- Left wall of an incubator's chamber, welded tight to its neighbours before foam fills the 63 mm behind it.
- Datum: floor level, middle of the case front; x right, y back, z up, in mm. The chamber-side face is at x -235.
- Ceiling, rear wall and stepped floor end against that face. Their inner faces: ceiling z 1780; rear y 495; step top z 340, step front y 295; floor z 160. Their 0.8 mm sheet lies outside these lines.
- Front frame: rear face at y 10.8.
- Two shelf rails, 44 mm wide, centred on y 70 and 360, from z 385 to 1630. Four shelves of 100 N, half on each wall, give 200 N downward.
- Access-port sleeve: 40 mm diameter, at y 215, z 948, with a lock nut on the chamber side.
- 3 to 70 °C, condensation, wiping with 70% ethanol.
- 400 a year.

Condensation and ethanol ask for 304 stainless. The wall is a flat laser-cut sheet of 0.8 mm with no bends, because the ceiling, rear and floor panels bring their own bends and simply end against it.

Its outline lies 0.8 mm outside the chamber's inner faces at top, rear, step and floor. It therefore covers the cut ends of the neighbouring sheets, and the corner can be welded from outside, flush and without a crevice to fill. The lower rear corner is cut away for the machinery step, and the front edge stops at the frame's rear face.

The rails' 200 N passes into foam bonded over about 0.75 m² of the back, so the thin sheet isn't left to carry it alone. The port hole is 40.4 mm, 0.4 mm over the sleeve. It lies between the rails, where the lock nut has flat sheet to press on.

The part in FreeCAD (millimetres):

```python
"""Liner left. y and z are the case's; x starts at the sheet's foam side, which lies at x -235.8 in the case."""

import FreeCAD as App
import Part
from FreeCAD import Vector

SKIN = 0.8
PLATE = 4
WALL_Y = 495
FLOOR = 160
CEILING = 1780
STEP_Y, STEP_Z = 295, 340
REBATE = 10
LINER_Y = REBATE + SKIN
PORT = (215, 948)
PORT_D = 40

LINER_LINE = [(LINER_Y, CEILING), (WALL_Y, CEILING), (WALL_Y, STEP_Z), (STEP_Y, STEP_Z), (STEP_Y, FLOOR), (LINER_Y, FLOOR)]
LINER_OUTLINE = [(y + a * SKIN, z + b * SKIN) for (y, z), (a, b) in zip(LINER_LINE, [(0, 1), (1, 1), (1, -1), (1, -1), (1, -1), (0, -1)])]
port = True

points = [Vector(0, y, z) for y, z in reversed(LINER_OUTLINE)]
side = Part.Face(Part.makePolygon(points + points[:1])).extrude(Vector(SKIN, 0, 0))
if port:
    side = side.cut(Part.makeCylinder((PORT_D + 0.4) / 2, 2 * PLATE, Vector(-PLATE, *PORT), Vector(1, 0, 0)))

result = side
Part.show(result)
```
